Robots back onto a dock whose two sprung fingers press on them with 20 N each and pass 30 A. We want the piece that one finger touches, 800 a year.

It mounts on a plastic block. Datum: the block's top edge at the tail, on the contact's own centre line. The finger comes straight at the block's end face, 13 mm below the top, and docking may be some millimetres off in any direction. The other contact's centre line is 60 mm away.

In the block's top are two M5 threads, 14 mm in from the end and 10 mm to each side. A pocket 12 mm wide and 8 mm deep lies 31 mm in, on the centre line. There a ring terminal 9.5 mm wide must be clamped by an M5 screw from above. Plastic creeps, so it mustn't be part of that clamped joint.

Fingers wipe the face at every charge.

Copper carries the current with little heat. I cut it by laser from 2 mm sheet and fold it once, so that it lies on the block and hangs down over its end. At the narrowest place, across the two screw holes, 25 × 2 = 50 mm² is left: 0.6 A/mm².

The hanging face is 36 mm wide, which forgives poor docking and still leaves 24 mm to the other contact. It reaches 28 mm below the block's top, well past the finger, and stands 2.5 mm off the block. The fold needs that: its inner radius of 2 mm thus begins 0.5 mm outside the block's square end. With the face only 1 mm off, it would begin 1 mm inside that end, and the copper would cut 0.27 mm into the top edge and couldn't lie flat. The finger's 20 N bends it with only about 13 MPa.

Two 5.5 mm holes hold it to the block. The terminal has its own 6.4 mm hole for a pressed-in M5 nut, which hangs in the pocket. Terminal and copper are thus clamped metal to metal, and creep in the plastic can't loosen them.

Bare copper would tarnish, so the piece gets 8 µm of nickel.

The model, in CadQuery:

```python
"""Charging contact. Hangs over the block's edge, clear of it by its bend. Its cable lug is clamped metal to metal, on a nut of its own.

x runs from the robot's middle toward the tail and z up, so the brief's datum is at x = 416, y = 0, z = 0.
"""

import cadquery as cq

CLEARANCE = {3: 3.4, 4: 4.5, 5: 5.5, 6: 6.6, 8: 9}  # holes for screws
BLOCK_X = (352, 416)
BLOCK_H = 30
CONTACT_W = 36
CONTACT_T = 2
CONTACT_SCREW = (402, 10)
TERMINAL_X = 385
CLINCH = {4: (5.4, 7.9, 2), 5: (6.4, 8.7, 2), 6: (8.7, 11, 4), 8: (10.5, 12.7, 5.5)}  # shank, body, height

CONTACT_HOLES = [(CONTACT_SCREW[0], y) for y in (-CONTACT_SCREW[1], CONTACT_SCREW[1])]

face = BLOCK_X[1] + 2.5 + CONTACT_T  # so far off that the bend's inner radius of 2 begins outside the block's square end
contact = (
    cq.Workplane("XZ")
    .moveTo(face, -BLOCK_H + 2)
    .lineTo(face, -CONTACT_T)
    .tangentArcPoint((-2 * CONTACT_T, 2 * CONTACT_T))
    .lineTo(TERMINAL_X - 10, CONTACT_T)
    .lineTo(TERMINAL_X - 10, 0)
    .lineTo(face - 2 * CONTACT_T, 0)
    .tangentArcPoint((CONTACT_T, -CONTACT_T))
    .lineTo(face - CONTACT_T, -BLOCK_H + 2)
    .close()
    .extrude(CONTACT_W / 2, both=True)
)
contact = (
    contact.copyWorkplane(cq.Workplane("XY", origin=(0, 0, CONTACT_T)))
    .pushPoints(CONTACT_HOLES)
    .hole(CLEARANCE[5])
    .pushPoints([(TERMINAL_X, 0)])
    .hole(CLINCH[5][0])
)

result = contact
```
